A curved door swings about an upright axis inside a robot's body, on one arm above its opening and one below. Design one arm that serves in both places, turned over. Origin: the pivot axis, at the face where the bearing's cup lies; y along the arm.

- Bearing, 19 mm outside: the arm must hold its outer ring in the cup and clear an 11.5 mm spacer on its inner ring.
- Cup: three 2.9 mm screws on 17 mm radius at 90, 210 and 330 degrees; two 3 mm pegs at 30 and 150 degrees.
- Door: its seats lie at y 175, for M4 screws from outside at x ±8, 6.4 mm above the face.
- A deck of 168 mm radius lies 11 mm above the face.
- A 6 mm lock bolt crosses at y 145. A guest may pull 100 N at the door's edge, 180 mm out.
- Someone leaning on the half-open door: 50 N downward, on two arms.
- 6,000 a year.

I make the arm from 2.28 mm steel, cut by laser with one bend, and zinc plated. It is symmetrical about its length, so it works either way up.

Round the pivot it is a 48 mm disc. The 15.5 mm centre hole is smaller than the bearing, so it shuts the outer ring into the cup, and larger than the 11.5 mm spacer. Five 3.2 mm holes take the cup's screws and pegs.

The arm is 32 mm wide. Leaning puts 25 N on it at 175 mm, or 4.4 N m. That bends the metal beside the centre hole at about 155 MPa, but across the nut holes at the door's end it could reach the steel's 235; this needs a test.

At y 175 the end turns up 13.3 mm as the door's seat. That is higher than the deck's underside, but it stands outside the deck's edge. Pressed-in M4 nuts take the screws from outside. Their 5.4 mm holes begin only 1.4 mm from the bend, which would pull them oval, so they are drilled after bending.

The bolt's hole is 7 mm. A 100 N pull gives 100 x 180 / 145 = 124 N there, only 9 MPa on its edge.

The model, in CadQuery:

```python
"""Door link. z = 0 is the face that the bearing's cup lies on."""

import math
import cadquery as cq

SHEET = 2.28
CLINCH_HOLE = {3: 4.2, 4: 5.4, 6: 8.7}
ARM_W = 32
ARM_L = 175
LINK_TAB_H = 13.3
LINK_HOLE_H = 6.4
LINK_HOLE_X = 8
HUB_SCREW_R = 17
LOCK_R = 145
BOLT_D = 6


def polar(r, angle):
    return r * math.cos(math.radians(angle)), r * math.sin(math.radians(angle))


def both(x, y):
    return [(-x, y), (x, y)]


HUB_SCREWS, HUB_PEGS = [polar(HUB_SCREW_R, a) for a in (90, 210, 330)], [polar(HUB_SCREW_R, a) for a in (30, 150)]

arm = (
    cq.Workplane("XY", origin=(0, 0, -SHEET))
    .rect(ARM_W, ARM_L - 10, centered=(True, False))
    .extrude(SHEET)
)
link = (
    cq.Workplane("XY", origin=(0, 0, -SHEET))
    .circle(24)
    .extrude(SHEET)
    .union(arm)
    .edges("|Z")
    .edges(cq.selectors.BoxSelector((-ARM_W / 2 - 1, 1, -SHEET), (ARM_W / 2 + 1, 24, 0)))
    .fillet(20)
    .faces(">Z")
    .workplane(origin=(0, 0, 0))
    .hole(15.5)
    .pushPoints(HUB_SCREWS + HUB_PEGS)
    .hole(3.2)
    .pushPoints([(0, LOCK_R)])
    .hole(BOLT_D + 1)
)

# the bend's inside radius is SHEET
tab = (
    cq.Workplane("YZ")
    .moveTo(ARM_L - 15, -SHEET)
    .lineTo(ARM_L - 2 * SHEET, -SHEET)
    .tangentArcPoint((ARM_L, SHEET), relative=False)
    .lineTo(ARM_L, LINK_TAB_H)
    .lineTo(ARM_L - SHEET, LINK_TAB_H)
    .lineTo(ARM_L - SHEET, SHEET)
    .tangentArcPoint((ARM_L - 2 * SHEET, 0), relative=False)
    .lineTo(ARM_L - 15, 0)
    .close()
    .extrude(ARM_W / 2, both=True)
)
link_holes = (
    cq.Workplane("XZ", origin=(0, ARM_L, 0))
    .pushPoints(both(LINK_HOLE_X, LINK_HOLE_H))
    .circle(CLINCH_HOLE[4] / 2)
    .extrude(SHEET)
)

result = link.union(tab).cut(link_holes)
```
